A flap closes the printer pocket of an autoclave's control column, lets the printout through while shut, and opens about 80 degrees, forward and down, for a new 57 mm paper roll. It turns on two 3 mm pins in the pocket's side walls, which are 106 mm apart; from that axis the pocket's upper edge is 124 mm up and its floor 9.5 mm back, and the paper comes out 86 mm up, centred 8 mm left of the middle. The printer's frame starts 4 mm from the left wall, and a steel keeper 114 mm up and 17 mm right of the middle has its face 7.5 mm behind the axis, for a bought magnet of 6 × 3 mm that should let go at about 10 N of finger force. The front must continue the column's white crown, with radii of 4,300 mm across and 1,950 upright; 400 a year.

To match the column in colour and curve, the flap is moulded in white PC-ABS V0. Its skin is 2.5 mm thick, follows the crown and is 104.4 mm wide, which leaves 0.8 mm on each side.

Two cheeks run back from the skin to the pins. They are only about 2 mm thick, because just 4 mm lies between the pocket's wall and the printer. Their eyes are drilled to 3.2 mm after moulding, as they lie across the pull, and turn freely on the pins.

The paper leaves through a slot of 68 × 8 mm, so a record can be torn off with the flap shut. The magnet sits in a post near the top edge, far from the pivot, and stands out by 0.5 mm so that it meets the keeper before the plastic does. The post is hollow behind it, to avoid a sink mark in front. The skin runs 10 mm below the axis, and this lower edge lands on the pocket's floor to stop the open flap.

CAD program (CadQuery, mm):

```python
"""Flap, shut, in the autoclave's coordinates: x to the right, y to the back, z up.

The pins' axis lies at y = -46.5, z = 50, and the pocket's middle at x = 653.
"""

import cadquery as cq

WIDTH = 719
UNDER = 40
MID_Z = 289
BULGE = 83
PLAN_R = 4300
SIDE_R = 1950
POCKET_X0, POCKET_X1, POCKET_TOP, POCKET_FLOOR = 600, 706, 174, -37
FLAP_Y = -46.5
FLAP_Z = 50
SLOT_Z = 138
PRINTER = (645, 114)


def block(x0, x1, y0, y1, z0, z1):
    return cq.Workplane("XY", origin=(x0, y0, z0)).box(x1 - x0, y1 - y0, z1 - z0, centered=False)


def crown(inset):
    """All that lies behind the front face, which is curved both ways."""
    apex, sag = inset - BULGE, MID_Z ** 2 / (2 * SIDE_R)
    centre = PLAN_R - BULGE
    return (
        cq.Workplane("YZ")
        .moveTo(apex + sag, 0)
        .bezier([(apex + sag, 0), (apex - sag, MID_Z), (apex + sag, 2 * MID_Z)])
        .lineTo(40, 2 * MID_Z)
        .lineTo(40, 0)
        .close()
        .revolve(12, (centre, 0, 0), (centre, 1, 0))
        .rotate((0, centre, 0), (0, centre, 1), -6)
        .translate((WIDTH / 2, 0, 0))
    )


def boss(x, z, y, d):
    cone = cq.Solid.makeCone(
        d / 2, d / 2 + (y + 100) * 0.009, y + 100, cq.Vector(x, y, z), cq.Vector(0, -1, 0)
    )
    return cq.Workplane(obj=cone)


FLAP_EYE = 3.2
FLAP_X0, FLAP_X1, FLAP_T = POCKET_X0 + 0.8, POCKET_X1 - 0.8, 2.5
MAGNET, MAGNET_Y = (PRINTER[0] + 25, 164), POCKET_FLOOR - 2  # lands on a flat steel keeper


def flap_moulding():
    behind = crown(FLAP_T)
    core = crown(1)
    body = crown(0).cut(behind)

    z0, z1 = FLAP_Z - 6, POCKET_TOP - 8
    for x in (FLAP_X0, FLAP_X1 - FLAP_T):  # cheeks
        cheek = (
            cq.Workplane("ZX", origin=(0, -75, 0))
            .center((z0 + z1) / 2, x + FLAP_T / 2)
            .rect(z1 - z0, FLAP_T)
            .extrude(FLAP_Y + 4.5 + 75, taper=0.6)
            .intersect(core)
        )
        body = body.union(cheek)
        # the curved edges where the cheek meets the back of the front wall
        root = [
            e
            for e in body.edges().vals()
            if e.geomType() != "LINE" and x - 1 < e.Center().x < x + FLAP_T + 1
        ]
        body = body.newObject(root).fillet(FLAP_T / 2)

    body = body.union(boss(*MAGNET, MAGNET_Y - 0.5, 8.2).intersect(core))
    seat = (MAGNET[0], MAGNET_Y, MAGNET[1])
    pocket = cq.Workplane("XZ", origin=seat).circle(6.1 / 2).extrude(3)
    bore = cq.Workplane(
        obj=cq.Solid.makeCone(2.85, 2.45, 40, cq.Vector(*seat), cq.Vector(0, -1, 0))
    ).intersect(behind)
    return (
        body.cut(pocket)
        .cut(bore)
        .intersect(block(FLAP_X0, FLAP_X1, -100, 0, UNDER, POCKET_TOP - 1))
        .cut(block(PRINTER[0] - 34, PRINTER[0] + 34, -100, 0, SLOT_Z - 4, SLOT_Z + 4))
    )


eyes = cq.Workplane("YZ").center(FLAP_Y, FLAP_Z).circle(FLAP_EYE / 2).extrude(WIDTH)

result = flap_moulding().cut(eyes)
```
